Please design the loose ring that surrounds the O-ring in a clamped vacuum joint. It is a second stop between the flange faces, 3.9 ± 0.1 mm apart, and must reach their rim at 95 mm diameter.

The free cord is 5.3 mm thick on an 81.9 mm circle about the joint's axis, so it is 87.2 mm in outside diameter. The ring rests on that rubber alone and must not slip off, yet come off by hand. Clamping widens the cord and pushes the ring about 1 mm larger in diameter; it has to follow and return. The claws that clamp the flanges have their throats on 96.6 mm diameter, and the widened ring must stay inside them.

A bought close-wound coil, 1.8 mm outside, 0.28 mm wire and 28 mm long with plain ends, draws the ring onto the rubber with 1 to 2 N at rest. Its initial tension is 0.5 N. You provide its seat and hold its ends.

Room air, up to 150 °C. Mass limit 15 g. Yearly need: 3,000.

A closed ring could not follow the rubber, so this one has a 2.5 mm split. Growing 1 mm in diameter opens it by about 3 mm. At 86 mm inside, it overlaps the cord by 0.6 mm; a hollow 1 mm deep, of 1.8 mm radius, gives the cord two shoulders to lie on and 0.4 mm to bulge into.

Clamped cold, the ring spreads to 96 mm, inside the claws' throats. At 150 °C it misses that need: the rubber swells by about 6%, so the cord's 22 mm² section gains 1.3 mm², which between faces 3.9 mm apart pushes the ring out another 0.3 mm all round, to 96.6 mm and onto the claws. The rim must come down to 94.4 mm and the groove's root with it, to 90.6 mm. Clamped, the ring then measures 95.4 mm cold, still reaching the flanges' rim, and 96 mm hot.

The coil lies in a rim groove 1.9 mm wide and deep. Two 3 mm punch marks, 13.5° to each side of the split, sink the upper wall 0.25 mm and pinch the coil by 0.15 mm. It is staked slack with the split held shut, so the reopening split stretches it 2.5 mm. The 57 coils between the stakes give 0.27 N/mm, hence 1.2 N.

Aluminium 6061-T6 makes it 9 g; steel would be 27 g. The ring is turned from tube and slit last, because a split ring would not stay round in the chuck. The groove's 1 mm walls are thin enough to stake.

The model, in build123d:

```python
"""Spacer ring."""

from build123d import *

WEB = 3.9  # ISO 1609: the stop between the flange faces
WEB_D = 77.8
HOLLOW_R = 1.8
HOLLOW_DEPTH = 1
SHOULDER_R = 0.2
SPACER_OD = 95  # ISO 1609: as an ISO-K63 flange; the squeezed cord spreads it to 96 cold, inside the claws' throats on 96.6, but onto them at 150 C
SPACER_ID = 86
RIM_CHAMFER = 0.2
GROOVE_W = 1.9
GROOVE_D = 91.2  # round-bottomed root
SPLIT = 2.5
SPLIT_ANGLE = 180
STAKE_D = 3  # flat punch, centred on the rim
STAKE_ANGLE = 13.5  # to each side of the split
STAKE_DEPTH = 0.25
OUTWARD = (Align.MIN, Align.CENTER)


def spacer_blank():
    """The spacer ring before it is staked."""
    with BuildPart() as ring:
        with BuildSketch(Plane.XZ) as section:
            with Locations((SPACER_ID / 2, 0)):
                Rectangle((SPACER_OD - SPACER_ID) / 2, WEB, align=OUTWARD)
            chamfer(section.vertices().group_by(Axis.X)[-1], RIM_CHAMFER)
            with Locations((SPACER_ID / 2 + HOLLOW_DEPTH - HOLLOW_R, 0)):
                Circle(HOLLOW_R, mode=Mode.SUBTRACT)
            shoulders = section.vertices().group_by(Axis.X)[0].sort_by(Axis.Y)[1:3]
            fillet(shoulders, SHOULDER_R)
            with Locations((SPACER_OD / 2, 0)):
                SlotOverall(SPACER_OD - GROOVE_D, GROOVE_W, mode=Mode.SUBTRACT)
        revolve(axis=Axis.Z)
        with PolarLocations(SPACER_OD / 2, 1, SPLIT_ANGLE):
            Box(SPACER_OD - WEB_D, SPLIT, WEB, mode=Mode.SUBTRACT)
    return ring.part


blank = spacer_blank()
with BuildPart() as ring:
    add(blank)
    with BuildSketch(Plane.XY.offset(WEB / 2 - STAKE_DEPTH)) as stakes:
        with PolarLocations(SPACER_OD / 2, 2, SPLIT_ANGLE - STAKE_ANGLE, 2 * STAKE_ANGLE, endpoint=True):
            Circle(STAKE_D / 2)
        Circle(SPACER_OD / 2, mode=Mode.INTERSECT)
    extrude(stakes.sketch, amount=STAKE_DEPTH, mode=Mode.SUBTRACT)
    # Each stake sinks the groove's upper wall onto the coils
    extrude(stakes.sketch, amount=-(WEB - GROOVE_W) / 2)

result = ring.part
```
